An M8 threaded rod ties two side plates together near a driver's feet, and its bare ends stick out at both sides. Each end needs a cover, so that ankles and clothes do not meet the thread.

- From the nut on the side plate, 165 mm of rod stands out.
- A lock nut, 9.2 mm high, goes on last, with some thread showing beyond it. It holds the cover against the first nut.
- Both nuts are 13 mm across flats.
- The rod takes all loads; the cover is only nipped.
- Dry room. Two a year, as cheap as possible.

Since the rod carries everything, a light stock tube that slides over it will do: aluminium, 10 mm outside with a 0.8 mm wall. Its 8.4 mm bore clears the M8 thread by 0.4 mm, and its end stays within the face of a 13 mm nut.

Of the 165 mm, the lock nut takes 9.2. The tube stops at that nut, so it alone does not keep ankles and clothes off the thread beyond and the rod's sawn end. A soft plastic cap for M8 thread, 20 mm deep inside, is therefore pushed on at each end, up to the lock nut. A tube of 150 mm would leave the cap only about 6 mm of thread to grip, and a shoe could knock it off. A length of 140 mm leaves 165 - 140 - 9.2 = 15.8 mm, so the nut's locking part is fully engaged and the cap holds well and covers all the thread beyond it. The two caps are bought, and the program draws the tube only. The tube is sawn to length and has no other feature.

CAD program (OpenSCAD, mm):

```openscad
// Foot sleeve.

$fn = 96;

FOOT_SLEEVE = 140; // leaves 15.8 of thread beyond the lock nut, for a push-on cap
SLEEVE_D = 10;
SLEEVE_WALL = 0.8;
eps = 0.01;

// A tube standing on z = 0.
module ring(outside, inside, length) {
    difference() {
        cylinder(d = outside, h = length);
        translate([0, 0, -eps])
            cylinder(d = inside, h = length + 2 * eps);
    }
}

ring(SLEEVE_D, SLEEVE_D - 2 * SLEEVE_WALL, FOOT_SLEEVE);
```
